Wires twist through the drone's gimbal, so its yaw must end somewhere solid. The working range is 150° each way, and the wires stand 155°.

You design the fixed half of the stop. Datum: the yaw axis at the underside of the motor housing's floor. Your piece hangs from there, 25 mm straight ahead of the axis. An M3 x 8 screw comes down through 3.5 mm of plate and floor. The moving half is two 3 mm steel pins in the arm below, also at 25 mm radius, 16.3° either side of straight back when the camera looks ahead. Their tips reach up to 8 mm below the datum, and the arm's top is 20 mm below it.

The motor, 42 mm across, turns on the same axis and pushes with 0.2 N m. 120 a year.

A plain round peg is enough, and it needs no turning into position. The motor pushes with 0.2 / 0.025 = 8 N, so 6061-T6 will do, turned from 6.35 mm bar.

The diameter sets the angle. A pin starts 163.7° from the peg. They touch when their centres are (3 + 6.35) / 2 = 4.7 mm apart, which is 10.7° at this radius. So yaw ends at 153°, 3° past the working range and 2° before the wires suffer. The peg's inner side is 25 - 3.2 = 21.8 mm from the axis and clears the motor by 0.8 mm.

It is 12 mm long, so it overlaps the pins by 4 mm and stays 8 mm above the arm. The M3 thread is 6 mm deep; the screw enters it by 4.5 mm and doesn't bottom.

The model, in CadQuery:

```python
"""Yaw stop. The origin is the centre of the peg's top face, 25 mm ahead of the yaw axis; the peg hangs down from it."""

import cadquery as cq

PITCH = {2.5: 0.45, 3: 0.5, 4: 0.7, 5: 0.8, 6: 1.0}
LIMIT_OUT = 12
YAW_STOP_D = 6.35


def tapped(body, size, depth):
    """Blind threads, with the tap drill four pitches deeper."""
    return (
        body.faces(">Z").workplane(origin=(0, 0, 0)).hole(size, depth)
        .faces(">Z").workplane(origin=(0, 0, 0)).hole(size - PITCH[size], depth + 4 * PITCH[size])
    )


piece = cq.Workplane("XY").circle(YAW_STOP_D / 2).extrude(-LIMIT_OUT)
piece = tapped(piece, 3, 6)

result = piece
```
